Design the lower half of a drone's tail fairing, 20,000 a year. It keeps spray and mud off the rear frame and its wiring. It carries the upper shell with its two antennas of 30 g each, which has no other fixing; beyond that, only wind and handling.

Datum: middle of the frame's rear wall at its top edge, brought down level with the frame's underside; x right, y forward, z up. The wall leans 2 degrees, so its foot stands at y 3. The frame has M4 threads in its underside at (±70, 25). The upper shell meets this one at z 70, where it has bosses for 2.9 mm screws at (±120, -18).

A radar, 80 wide and 40 long, hangs from the underside, centred at y 65. Landing legs join the frame at (±166, 45) and slope down and back. The arm hinges stand out beside the frame. All of these stay outside the shell, so forward of the rear wall it must keep within x ±130 and leave the radar free.

Sun, pesticide, daily hosing.

ASA keeps its strength and colour in the sun. The shell is a 2.4 mm tray, parted at the seam, so it draws straight off its core.

Behind the frame it is full width, 372 mm. Forward of the rear wall it goes on under the frame only within 126 mm of the middle, because legs and hinges take the rest. The two M4 screws sit there, and beyond them two tongues pass the radar, one on each side.

The belly hangs 10 mm below the frame. Wells sunk from below bring the shell's skin up to the frame's underside, so the M4 screws clamp solid plastic and their heads lie inside. Two longer wells reach the seam and let short screws hold the upper shell, with no screw visible from above.

The edges of the cut-out lean 3 degrees, where the mould's halves shut on each other. Outside edges are rounded with 9 mm.

CAD program (CadQuery, mm):

```python
"""Tail bottom shell, drawn from the aircraft's datum: the brief's datum lies at (0, -305, 515) here, with the same axes."""

import math
import cadquery as cq

SIDES = (1, -1)
SHUT_OFF = 3  # the lean of an opening's edge, where cavity and core shut on each other
CLEAR = {2.5: 2.9, 3: 3.4, 4: 4.5, 5: 5.5, 6: 6.6}  # ISO 273 medium


def tan(degrees):
    return math.tan(math.radians(degrees))


def sided(side, xyz):
    x, y, z = xyz
    return cq.Vector(side * x, y, z)


def faceted(facets, radius, inset=0):
    """A convex body, symmetric in x, behind facets (point, outward normal), its edges rounded; inset gives the inside of a wall."""
    body = cq.Workplane("XY").box(2000, 2000, 2000)
    for spot, normal in facets:
        for side in SIDES if normal[0] else (1,):
            out = sided(side, normal).normalized()
            plane = cq.Plane(sided(side, spot) - out * radius, normal=out)
            body = body.cut(cq.Workplane(plane).rect(6000, 6000).extrude(3000))
    rounded = body.solids().val().shell([], radius - inset, kind="arc")
    return cq.Workplane(obj=cq.Solid.makeSolid(rounded.outerShell()))


TUB_FLOOR = 515
BELLY_SCREWS = [(side * 70, -280) for side in SIDES]
SHELL_WALL, SHELL_EDGE = 2.4, 9
TAIL_SEAM = 585
TAIL_BELLY = 505
TAIL_END = -356
TAIL_HALF = 186
TAIL_NOTCH = -309
TAIL_CORNER = (TAIL_HALF - 7, TAIL_END + 7, TAIL_SEAM)
TAIL_BOTTOM = [((TAIL_HALF, 0, TAIL_SEAM), (1, 0, -0.04)), ((0, TAIL_END, TAIL_SEAM), (0, -1, -0.04)), (TAIL_CORNER, (1, -1, -0.06)),
               ((0, -180, 0), (0, 1, 0)), ((0, 0, TAIL_BELLY), (0, 0, -1)), ((0, TAIL_END + 2, 540), (0, -1, -0.45)),
               ((TAIL_HALF - 2, 0, 538), (1, 0, -0.35)), ((0, 0, TAIL_SEAM + 20), (0, 0, 1))]
TAIL_SCREWS = [(side * 120, -323) for side in SIDES]
# a screw's well: its spot, the outside of its floor, and a height beyond the shell
TAIL_WELLS = [(spot, TAIL_SEAM, 490) for spot in TAIL_SCREWS] + [(spot, TUB_FLOOR, 490) for spot in BELLY_SCREWS]


def skin(facets, wells, inset):
    """A shell's body with its screw wells sunk in."""
    body = faceted(facets, SHELL_EDGE, inset)
    for spot, floor, mouth in wells:
        height = floor - (SHELL_WALL - inset) - mouth
        radius = (8.6 + 1.6 * inset) / 2
        well = cq.Workplane(obj=cq.Solid.makeCone(radius + height * tan(1), radius, height, cq.Vector(*spot, mouth)))
        if not inset:
            well = well.faces(">Z").edges().fillet(SHELL_WALL / 4)
        body = body.cut(well)
    if inset:
        # the wells' rims in the flat belly
        body = body.faces("<Z").edges("%CIRCLE").fillet(inset / 3)
    return body


def well_holes(wells, d):
    holes = cq.Workplane("XY")
    for spot, floor, mouth in wells:
        holes = holes.union(cq.Workplane("XY", origin=(*spot, mouth)).circle(d / 2).extrude(floor - mouth))
    return holes


def belly_notch():
    """For the radar, the legs and the arm hinges."""
    back = TAIL_NOTCH + (TAIL_SEAM - TAIL_BELLY) * tan(SHUT_OFF)
    plans = []
    for z in (TAIL_BELLY, TAIL_SEAM + 1):
        grow = (z - TAIL_BELLY) * tan(SHUT_OFF)
        plan = (
            cq.Workplane("XY", origin=(0, 0, z))
            .moveTo(-44 - grow, -264 - grow)
            .lineTo(44 + grow, -264 - grow)
            .lineTo(44 + grow, -216 - grow)
            .lineTo(126 - grow, -216 - grow)
            .lineTo(126 - grow, back + 8)
            .tangentArcPoint((126 + 8, back - grow), relative=False)
            .lineTo(250 + grow, back - grow)
            .lineTo(250 + grow, -150 + grow)
            .lineTo(-250 - grow, -150 + grow)
            .lineTo(-250 - grow, back - grow)
            .lineTo(-126 - 8, back - grow)
            .tangentArcPoint((-126 + grow, back + 8), relative=False)
            .lineTo(-126 + grow, -216 - grow)
            .lineTo(-44 - grow, -216 - grow)
            .close()
        )
        plans.append(plan.val())
    return cq.Workplane(obj=cq.Solid.makeLoft(plans, True))


shell = (
    skin(TAIL_BOTTOM, TAIL_WELLS, 0)
    .cut(skin(TAIL_BOTTOM, TAIL_WELLS, SHELL_WALL))
    .cut(cq.Workplane("XY", origin=(0, 0, TAIL_SEAM)).rect(1000, 1000).extrude(100))
    .cut(belly_notch())
    .cut(well_holes(TAIL_WELLS[:2], 3.2))
    .cut(well_holes(TAIL_WELLS[2:], CLEAR[4]))
)

result = shell
```
